A toy's gearmotor needs one more reduction step, which passes motion from one gear on the wheel axle to another on the same axle. Your gear runs free on a fixed 2 mm steel pin, 11.25 mm from that axle. Depths count from the case's middle plane.

It is driven by a 15-tooth acetal pinion that lies between depths 0.4 and 5 mm, and it drives a 30-tooth acetal gear between 5.1 and 8.1 mm. Both have module 0.5 and a pressure angle of 20 degrees. Their profile shifts are +0.15 and -0.15.

On the pin, a neighbouring gear ends at depth 2.1 mm and a fixed stop stands at 8.2 mm. The speed is about 250 rpm. With the wheels held, the driven gear takes 0.08 N m. The bearing gets grease once, at assembly. Make it for 30,000 motors a year.

With module 0.5 and centres at 11.25 mm, the tooth counts in each mesh must add up to 45. So the gear has a 30-tooth wheel and a 15-tooth pinion, and halves the speed twice. The shifts mirror those of the mates: -0.15 on the wheel and +0.15 on the pinion, which also eases the undercut of 15 teeth.

The pinion carries the most: 0.08 N m / 7.5 mm = 10.7 N over 3 mm of shared width, about 24 MPa at the root. PA6 bears that, and it runs better against acetal than acetal on itself.

The wheel is 2.3 mm wide and ends at depth 4.5 mm, 0.6 mm short of the driven gear, which overlaps it. The pinion runs on to 8.1 mm. That leaves 0.1 mm of play at each end of the gear.

Wheel and pinion are moulded as one. The 2.15 mm bore is straight in the wheel and drafted in the pinion, so two core pins can meet inside.

CAD program (CadQuery, mm):

```python
"""Third gear."""

from math import acos, cos, pi, radians, sin, tan
import cadquery as cq

RIB_DRAFT = 0.6
MODULE, PRESSURE_ANGLE, BACKLASH = 0.5, 20, 0.06
SLOW_PAIR = (15, 30)
SLOW_SHIFT = 0.15
PIN_D = 2
PLAY = 0.15
THIRD_Z = (2.2, 4.5, 8.1)


def teeth_outline(teeth, shift=0.0, turn=0.0, module=MODULE, addendum=1, backlash=BACKLASH):
    """An involute wheel with a tooth at the angle turn."""
    angle, pitch_r = radians(PRESSURE_ANGLE), module * teeth / 2
    base, tip, root = pitch_r * cos(angle), pitch_r + module * (addendum + shift), pitch_r - module * (1.25 - shift)
    low = max(base, root)

    def flank(k, r, side):
        roll = acos(min(base / r, 1))
        half = (pi / 2 + 2 * shift * tan(angle) - backlash / module) / teeth + tan(angle) - angle - tan(roll) + roll
        a = radians(turn) + 2 * pi * k / teeth + side * half
        return r * cos(a), r * sin(a)

    outline = cq.Workplane("XY").moveTo(*flank(0, root, -1))
    for k in range(teeth):
        if low > root:
            outline = outline.lineTo(*flank(k, low, -1))
        outline = (
            outline.threePointArc(flank(k, (low + tip) / 2, -1), flank(k, tip, -1))
            .lineTo(*flank(k, tip, 1))
            .threePointArc(flank(k, (low + tip) / 2, 1), flank(k, low, 1))
        )
        if low > root:
            outline = outline.lineTo(*flank(k, root, 1))
        outline = outline.lineTo(*flank(k + 1, root, -1))
    return outline.close()


def compound_gear(levels, wheel, pinion, bore):
    """A wheel and a pinion in one piece; the bore is straight in the wheel and drafted in the pinion."""
    low, middle, high = levels
    drafted_bore = (
        cq.Workplane("XY", origin=(0, 0, middle))
        .circle((bore + PLAY) / 2)
        .extrude(high - middle, taper=-RIB_DRAFT)
    )
    return (
        wheel.extrude(middle - low)
        .translate((0, 0, low))
        .union(pinion.extrude(high - middle).translate((0, 0, middle)))
        .faces(">Z")
        .workplane(origin=(0, 0, 0))
        .hole(bore + PLAY)
        .cut(drafted_bore)
    )


wheel = teeth_outline(SLOW_PAIR[1], -SLOW_SHIFT)

result = compound_gear(THIRD_Z, wheel, teeth_outline(SLOW_PAIR[0], SLOW_SHIFT), PIN_D)
```
